- An energy chain unrolls in this trough, on the front of a moving gantry beam.
- Datum: the lower edge of the beam's flat front face, at mid-length. The beam is 1,200 mm long and 72 mm high.
- The chain is 28 mm wide and high. Its lower run has its axis 33 mm in front of the face, level with the datum.
- Two fixed cables, 8 and 4 mm thick, run between chain and beam.
- The chain's fixed end sits from 66 to 102 mm right of the datum, on two M4 screws 75 and 93 mm right and 19 mm up.
- Room: 60 mm forward and 40 mm down, and 515 mm to each side of the datum, where the shoes under the beam's ends begin.
- The beam speeds up at 34 m/s² front to rear; the chain weighs about 0.7 kg.
- Low mass matters.
- 300 a year.

The trough rides on the beam, so I fold it from 1.5 mm 5052 sheet. It weighs about 0.42 kg, where steel would be 1.22 kg.

It is a J section, 1,010 mm long. The floor's upper face lies 14.5 mm under the chain's axis, half a millimetre below the chain. Inside it is 47 mm wide: 28 for the chain, 12 for the two cables, and the rest for play.

The back runs 44 mm up and lies on the beam, held by four M4 screws 300 mm apart. Two further holes take the screws of the chain's fixed end, which go through into the beam, so its pull doesn't load the sheet. The front lip is only 14 mm high. It has to hold 0.7 x 34 = 24 N of chain when the beam starts or stops, and a low lip leaves the chain easy to lay in.

The part in build123d (millimetres):

```python
"""Cable gutter. The energy chain unrolls in it.

X runs to the right, Y to the rear and Z up, from the machine's origin; the brief's datum lies at (0, -200, 1016).
Only SKIN, BEAM_Y, GUTTER_Z, CLEARANCE and the two GUTTER screw patterns shape this part. The other sizes, and the joints and drives, belong to the rest of the machine."""

import math
from typing import NamedTuple
from build123d import *

X, Y, Z = Vector(1, 0, 0), Vector(0, 1, 0), Vector(0, 0, 1)
HALF_TURN = Rot(0, 0, 180)
ADD, CUT = Mode.ADD, Mode.SUBTRACT
LEFT, RIGHT = -1, 1
STANDING = (Align.CENTER, Align.CENTER, Align.MIN)


def facing(point, way, x_dir=None):
    """A place at point whose z runs along way."""
    return Location(Plane(Vector(point), x_dir=x_dir, z_dir=Vector(way)))


def sketch(plane, corners):
    """A polygon; a third number on a corner is its radius."""
    with BuildSketch(plane) as outline:
        with BuildLine():
            Polyline(*[corner[:2] for corner in corners], close=True)
        make_face()
        for u, v, radius in [corner for corner in corners if len(corner) > 2]:
            fillet(outline.vertices().sort_by_distance((u, v, 0))[0], radius)
    return outline.sketch


def prism(axis, a, b, corners, mode=ADD):
    """Extrudes an outline from a to b: (y, z) along X, (x, z) along Y, (x, y) along Z."""
    low, high = sorted((a, b))
    plane = Plane.YZ.offset(low) if axis is X else Plane.XZ.offset(-low) if axis is Y else Plane.XY.offset(low)
    extrude(sketch(plane, corners), high - low, dir=axis, mode=mode)


def about(middle, size):
    return middle - size / 2, middle + size / 2


def rounds(points, way, d, length, mode=ADD):
    """Cylinders that start at the points and run along way."""
    with Locations(*[facing(point, way) for point in points]):
        Cylinder(d / 2, length, align=STANDING, mode=mode)


def holes(points, way, d, depth):
    rounds(points, way, d, depth, CUT)


def folded(axis, a, b, line, t, radius=None, mode=ADD):
    """Bent sheet. line is one face of it, and the metal lies to its left (to its right if t is negative)."""
    ways = [(Vector(*q[:2]) - Vector(*p[:2])).normalized() for p, q in zip(line, line[1:])]
    near, far = [], []
    for corner, before, after in zip(line, ways[:1] + ways, ways + ways[-1:]):
        shift = Z.cross(before + after) * (t / (1 + before.dot(after)))
        turn = before.cross(after).Z * t
        inner = corner[2] if len(corner) > 2 else radius or abs(t)
        radii = [(), ()] if abs(turn) < 1e-9 else [(inner + abs(t),), (inner,)][::1 if turn > 0 else -1]
        near.append((*corner[:2], *radii[0]))
        far.append((corner[0] + shift.X, corner[1] + shift.Y, *radii[1]))
    prism(axis, a, b, near + far[::-1], mode)


CAP = "ISO4762"
BUTTON = "ISO7380"
SUNK = "ISO10642"
PITCH = {2: 0.4, 2.5: 0.45, 3: 0.5, 4: 0.7, 5: 0.8, 6: 1, 8: 1.25, 10: 1.5, 20: 2.5}
CLEARANCE = {2: 2.4, 2.5: 2.9, 3: 3.4, 4: 4.5, 5: 5.5, 6: 6.6, 8: 9, 10: 11}
COUNTERBORE = {2: 4.4, 2.5: 5.5, 3: 6.5, 4: 8.5, 5: 9.5, 6: 11, 8: 15, 10: 18}


class Screws(NamedTuple):
    """A pattern of like screws: where the heads bear, the way the shanks point, and the thickness they pass."""
    kind: str
    d: float
    length: float
    grip: float
    way: Vector
    seats: list

    def at(self, place):
        moved = lambda point: (place * Pos(point)).position
        return self._replace(way=moved(self.way) - place.position, seats=[moved(seat) for seat in self.seats])

    def hand(self, side):
        flip = lambda point: Vector(side * Vector(point).X, Vector(point).Y, Vector(point).Z)
        return self._replace(way=flip(self.way), seats=[flip(seat) for seat in self.seats])

    def along(self, distance):
        return [Vector(seat) + self.way * distance for seat in self.seats]

    @property
    def thread_end(self):
        return self.length + 1.5 * PITCH[self.d] + 0.2

    @property
    def threads(self):
        """The tapped holes of a bought part that takes these screws."""
        return [{"male": False, "d": self.d, "pitch": PITCH[self.d], "from": list(a), "to": list(b)}
                for a, b in zip(self.along(self.grip), self.along(self.thread_end))]


def clearance(screws, sunk=0):
    """Clearance holes; sunk is the depth of a counterbore above the seat."""
    holes(screws.along(-0.5), screws.way, CLEARANCE[screws.d], screws.grip + 1)
    if sunk:
        holes(screws.along(-sunk), screws.way, COUNTERBORE[screws.d], sunk)
    if screws.kind == SUNK:
        with Locations(*[facing(seat, screws.way) for seat in screws.seats]):
            Cone(1.12 * screws.d, 0, 1.12 * screws.d, align=STANDING, mode=CUT)


HALF_D = 833
SKIN = 1.5
SWITCH_AT = (-640, 772)
PIVOT_Y = 88
PIVOT_Z = 996
HOOD_OPENS = 35
SPRING_X, SPRING_FOOT, SPRING_HEAD = 726.5, (128, 970), (640, 997)   # the springs' lever grows from 28 to 46 as the hood opens
Y_RANGE = (-465, 665)
SHOE_Y = -100
SHOE_Z = (1000, 1016)
BEAM_Y = (-200, -80)
X_POSE, X_HALF_TRAVEL = -10, 380
CARRIAGE_Y = (-52, -40)
NOZZLES, LEAN, CONE_L, Z_STROKE = 14, 20, 190, 16
Z_OVER = 0.5   # Z's upper stop lies this far above the place where jaw and raceway line up
WORK_Z, TIP_Z = 892, 904
BASE_T, STAR_STANDOFF = 8, 75
NOZZLE_X, NOZZLE_Y = -25, CARRIAGE_Y[1] + BASE_T + STAR_STANDOFF
LANE, LANE_RANGE, FIXED_RAIL_Y = 300, (50, 460), -238
RAIL_T = 12
GUIDE_Y, EDGE_STRIP = 2.2, 2.95   # the board's edge runs GUIDE_Y off the rail; belt, blade and lip keep to its free 3 mm (IPC-9851)
RAIL_GAPS = [lane + 2 * GUIDE_Y for lane in (LANE, *LANE_RANGE)]   # as drawn, least and most
PULLEY_Z = 865
SECTIONS = [(-273, -723), (225, -225), (273, 723)]   # x of the driven pulley and of the idler
POST_X = 450
ROD_Z, LEAD_Z, LEAD = 735, 785, 3
LIFT_Z, LIFT_STROKE, CLAMP_STROKE = (769, 779), 30, 9
SLOTS, SLOT_PITCH, SLOT_X = 60, 12.5, -400
FEEDERS = [(6, 6, "silver"), (16, 4, "blue"), (20, 4, "grey"), (26, 5, "grey"), (32, 3, "white"), (38, 2, "grey"), (42, 2, "grey"), (46, 3, "grey"),
           (50, 2, "white"), (52, 2, "grey"), (54, 1, "white"), (55, 1, "blue"), (56, 1, "blue"), (57, 1, "white"), (58, 1, "white"), (59, 1, "white")]
CART_X = -18
DRAWER_Y = (-1110, -600)
DESK_X = (590, 778)
DESK_LINE = [(-917, 1120), (-950, 1120), (-1020, 1056), (-1020, 1030)]
SWITCH_PLACE = facing((SWITCH_AT[0], -HALF_D, SWITCH_AT[1]), -Y, X)
SPRING_L = math.dist(SPRING_FOOT, SPRING_HEAD)
DESK_WAY = (Vector(0, *DESK_LINE[1]) - Vector(0, *DESK_LINE[2])).normalized()
DESK_PLACE = facing((Vector(sum(DESK_X), *DESK_LINE[1]) + Vector(0, *DESK_LINE[2])) / 2, X.cross(DESK_WAY), X)
BUTTONS_X = (-53, 0, 53)
LIP_Z = 170
CARRIAGE = Pos(X_POSE, 0, 0)
X_BUFFER_AT = (-47, 1052)
GUTTER_SCREWS = Screws(BUTTON, 4, 8, SKIN, Y, [(x, BEAM_Y[0] - SKIN, 1035) for x in (-450, -150, 150, 450)])
GUTTER_Z = 1000
GUTTER_CLAMP_SCREWS = Screws(CAP, 4, 50, 44, Y, [(x, BEAM_Y[0] - 44, 1035) for x in (75, 93)])
HEAD = Pos(NOZZLE_X, NOZZLE_Y, TIP_Z)   # on the carriage
STAR = Pos(0, 0, CONE_L) * Rot(0, -LEAN, 0)   # the cone's apex, z along the star's shaft
STATIONS = [k * 360 / NOZZLES for k in range(NOZZLES)]
FACET_X = 15
SEGMENT_RAIL = facing((FACET_X, 0, 51), -X, Y)
SEGMENT_BLOCK = Pos(0, 0, 10) * SEGMENT_RAIL
Z_FACE_X = -60
Z_BLOCK = facing((Z_FACE_X, 0, 90), X, Y)


def station(angle):
    """Carries a segment from the working station to the one at that angle."""
    return STAR * Rot(0, 0, angle) * STAR.inverse()


FIXED_RAIL, MOVING_RAIL = Pos(0, FIXED_RAIL_Y, 0), Pos(0, FIXED_RAIL_Y + RAIL_GAPS[0], 0) * HALF_TURN   # a rail is drawn from its inner face
CLAMP_Y, CLAMP_TOP = (GUIDE_Y + EDGE_STRIP - 1, GUIDE_Y + EDGE_STRIP), WORK_Z - CLAMP_STROKE
MAGAZINE_Y = (-RAIL_T - 30, -RAIL_T)
CHANGER_STROKE = 4
CHANGER_AT = (-150, MAGAZINE_Y[0] - 6.5, 880)   # the cylinder's rear end


def pulley_place(x, y=0):
    return facing((x, y, PULLEY_Z), Y, X)


TAPE_X = 4.05   # every tape's left edge; its holes lie 1.75 from it (EIA-481)
SPROCKET_AT = (-383, 865.2)
SPROCKET_X = about(TAPE_X + 1.75, 0.8)
TABLE_MIDDLE = SLOT_X + SLOTS * SLOT_PITCH / 2
CUT_Z, CUT_STROKE = 605, 30
BLADE_TIP_Y = -343


def slot_x(slot):
    return SLOT_X + slot * SLOT_PITCH


HOOD_SWITCH_X = (711, 735)
HOOD_SWITCH_Y = (-800, -690)
LOCK_AT = (sum(HOOD_SWITCH_X) / 2, HOOD_SWITCH_Y[0], 976)
LOCK_STROKE = 12


def up(place):
    return place.z_axis.direction


HEAD_PLACE = CARRIAGE * HEAD
STAR_PLACE = HEAD_PLACE * STAR
SEGMENT_PLACES = [HEAD_PLACE * station(angle) for angle in STATIONS]


def spring_place(hood, side):
    return facing((side * SPRING_X, hood * SPRING_FOOT[0], SPRING_FOOT[1]), (0, hood * (SPRING_HEAD[0] - SPRING_FOOT[0]), SPRING_HEAD[1] - SPRING_FOOT[1]), X)


HOODS, SIDES = {"rear": 1, "front": -1}, {"left": LEFT, "right": RIGHT}


def joint(name, kind, on, moves, at, axis, limits=None, **more):
    return {"name": name, "type": kind, "on": on, "moves": moves, "at": list(Vector(at)), "axis": list(Vector(axis)), **({"range": list(limits)} if limits else {}), **more}


def stop(name, at, *between):
    return {"joint": name, "at": at, "between": list(between)}


def drive(name, by, rated, peak, speed, **more):
    return {"joint": name, "by": by, "rated": rated, "peak": peak, "speed": speed, **more}


X_RANGE = (-X_HALF_TRAVEL - X_POSE, X_HALF_TRAVEL - X_POSE)
WIDTH_RANGE = [lane - LANE for lane in LANE_RANGE]
JOINTS = [
    joint("y", "slide", "frame", "gantry", (0, SHOE_Y, SHOE_Z[0]), Y, Y_RANGE),
    joint("x", "slide", "gantry", "carriage", (X_POSE, BEAM_Y[1], X_BUFFER_AT[1]), X, X_RANGE),
    joint("star", "hinge", "carriage", "star", STAR_PLACE.position, up(STAR_PLACE)),
    joint("z", "slide", "carriage", "z mover", (HEAD_PLACE * Z_BLOCK).position, -Z, (-Z_OVER, Z_STROKE)),
    joint("width", "slide", "frame", "moving rail", (0, FIXED_RAIL_Y + RAIL_GAPS[0], ROD_Z), Y, WIDTH_RANGE),
    joint("left lead screw", "hinge", "frame", "left lead screw", (-POST_X, 0, LEAD_Z), Y),
    joint("right lead screw", "hinge", "frame", "right lead screw", (POST_X, 0, LEAD_Z), Y),
    joint("lift", "slide", "frame", "lift table", (0, 0, LIFT_Z[0]), Z, (0, LIFT_STROKE)),
    joint("changer", "slide", "frame", "lock plate", (FIXED_RAIL * Pos(CHANGER_AT)).position, X, (0, CHANGER_STROKE)),
    joint("cutter", "slide", "frame", "blade", (TABLE_MIDDLE, BLADE_TIP_Y, CUT_Z), Y, (0, CUT_STROKE)),
    joint("drawer", "slide", "frame", "drawer", (CART_X, DRAWER_Y[0], LIP_Z), -Y, (0, 400), comes_out=True),
    joint("main switch", "hinge", "frame", "main switch", SWITCH_PLACE.position, Y, (-90, 0), holds_by=["Main switch-1", "Main switch knob-1"]),
]
STOPS = [
    stop("y", Y_RANGE[0], "Right shoe-1", "Y buffer-1"), stop("y", Y_RANGE[1], "Right shoe-1", "Y buffer-2"),
    stop("x", X_RANGE[0], "Buffer pad-1", "X buffer-1"), stop("x", X_RANGE[1], "Buffer pad-2", "X buffer-2"),
    stop("z", -Z_OVER, "Z mover-1", "Z plate-1"), stop("z", Z_STROKE, "Z mover-1", "Z plate-1"),
    stop("width", WIDTH_RANGE[0], "Ball bush-1", "Stop collar-1"), stop("width", WIDTH_RANGE[1], "Slider-1", "Conveyor post-3"),
    stop("drawer", 0, "Drawer front-1", "Left drawer runner-1"),
]
COUPLES = [
    {"follows": "left lead screw", "drive": "width", "ratio": -360 / LEAD, "between": ["Lead screw-1", "Lead nut-1"], "unit": True},
    {"follows": "right lead screw", "drive": "left lead screw", "between": ["Width pulley-2", "Width pulley-1"], "belt": "Width belt-1"},
]
DRIVES = [
    drive("y", ["Y magnets-3", "Y coil-1"], 840, 1800, 2000),   # both coils together, one under each shoe
    drive("x", ["X magnets-1", "X coil-1"], 200, 600, 2500),
    drive("star", ["Star stator-1", "Star rotor-1"], 1.5, 4.5, 1500),
    drive("z", ["Z magnets-1", "Z coil-1"], 18, 60, 1200),   # both coils together
    drive("width", ["Width motor-1", "Width motor rotor-1"], 250, 300, 25),
    drive("lift", ["Lift cylinder-1", "Lift piston-1"], 400, 400, 150),   # 200 N are left to clamp the board
    drive("changer", ["Changer cylinder-1", "Changer rod-1"], 10, 10, 100),
    drive("cutter", ["Cutter cylinder-1", "Cutter slide-1"], 800, 800, 200),
]
FOLLOWERS, LOOPS = [], []
for k, place in enumerate(SEGMENT_PLACES, 1):
    JOINTS += [joint(f"segment {k}", "slide", "star", f"segment {k}", (place * SEGMENT_BLOCK).position, -up(place), (-Z_OVER, Z_STROKE)),
               joint(f"nozzle {k}", "hinge", f"segment {k}", f"nozzle {k}", place.position, up(place))]
    FOLLOWERS.append({"joint": f"segment {k}", "between": [f"Follower-{k}", "Lower jaw-1", "Raceway-1", "Raceway-2"], "toward": 1})   # the upper jaw drives it, not its weight
    DRIVES.append(drive(f"nozzle {k}", [f"Nozzle motor-{k}", f"Nozzle sleeve-{k}"], 0.003, 0.009, 3600))
for r, (name, rail, body) in enumerate((("fixed rail", FIXED_RAIL, "frame"), ("moving rail", MOVING_RAIL, "moving rail"))):
    JOINTS.append(joint(f"{name} clamp", "slide", body, f"{name} clamp", (rail * Pos(0, CLAMP_Y[0], CLAMP_TOP)).position, Z, (0, CLAMP_STROKE)))
    FOLLOWERS.append({"joint": f"{name} clamp", "between": [f"Clamp blade-{r + 1}", "Lift table-1"], "toward": -1})
    for k, pulleys in enumerate(SECTIONS, 1):
        driven, idler, n = f"{name} drive {k}", f"{name} idler {k}", r * len(SECTIONS) + k
        JOINTS += [joint(wheel, "hinge", body, wheel, (rail * pulley_place(x)).position, Y) for wheel, x in zip((driven, idler), pulleys)]
        COUPLES.append({"follows": idler, "drive": driven, "between": [f"Idler pulley-{n}", f"Drive pulley-{n}"], "belt": f"Edge belt-{n}"})
        DRIVES.append(drive(driven, [f"Belt motor-{n}", f"Belt motor shaft-{n}"], 0.3, 0.4, 1430))
for k, (slot, _, _) in enumerate(FEEDERS, 1):
    JOINTS.append(joint(f"feed {k}", "hinge", "frame", f"sprocket {k}", (slot_x(slot) + SPROCKET_X[0], *SPROCKET_AT), -X))
    DRIVES.append(drive(f"feed {k}", [f"Feed motor-{k}", f"Feed motor output-{k}"], 0.15, 0.3, 360))
SPRING_OPEN = (Pos(0, PIVOT_Y, PIVOT_Z) * Rot(HOOD_OPENS, 0, 0) * Pos(0, SPRING_HEAD[0] - PIVOT_Y, SPRING_HEAD[1] - PIVOT_Z)).position - Vector(0, *SPRING_FOOT)
for h, (name, hood) in enumerate(HOODS.items()):
    lock, n = f"{name} lock", 1 + (hood > 0)
    JOINTS.append(joint(lock, "slide", "frame", lock, (-hood * LOCK_AT[0], -hood * LOCK_AT[1], LOCK_AT[2]), Y * -hood, (0, LOCK_STROKE)))
    DRIVES.append(drive(lock, [f"Hood switch-{n}", f"Lock bolt-{n}"], 8, 8, 100))
    JOINTS.append(joint(f"{name} hood", "hinge", "frame", f"{name} hood", (0, hood * PIVOT_Y, PIVOT_Z), X * hood, (0, HOOD_OPENS), after={lock: LOCK_STROKE},
                        holds_by=[f"Gas spring tube-{2 * h + 1}", f"Gas spring rod-{2 * h + 1}"]))
    STOPS.append(stop(f"{name} hood", 0, f"Hood band-{h + 1}", f"Hood buffer-{2 * h + 1}"))
    for hand, side in SIDES.items():
        spring, place = f"{name} {hand} spring", spring_place(hood, side)
        JOINTS += [joint(f"{spring} swing", "hinge", "frame", f"{spring} rod", place.position, X * hood, (0, 45)),
                   joint(f"{spring} stroke", "slide", f"{spring} rod", f"{spring} tube", place.position, up(place), (0, math.ceil(SPRING_OPEN.length - SPRING_L)))]
        LOOPS.append({"between": [f"{spring} tube", f"{name} hood"], "at": [side * SPRING_X, hood * SPRING_HEAD[0], SPRING_HEAD[1]], "axis": [1, 0, 0]})
for x, key, base in zip(BUTTONS_X, ("Start key", "Stop mushroom", "Halt key"), ("Push button base-1", "Stop button base-1", "Push button base-2")):
    JOINTS.append(joint(key.lower(), "slide", "frame", key.lower(), (DESK_PLACE * Pos(x, 0, 0)).position, -up(DESK_PLACE), (0, 4 if x == 0 else 2), holds_by=[base, f"{key}-1"]))

with BuildPart() as part:
    folded(X, -505, 505, [(BEAM_Y[0] - 50, GUTTER_Z + 14), (BEAM_Y[0] - 50, GUTTER_Z), (BEAM_Y[0], GUTTER_Z), (BEAM_Y[0], 1044)], SKIN)
    clearance(GUTTER_SCREWS)
    clearance(GUTTER_CLAMP_SCREWS)

result = part.part
```
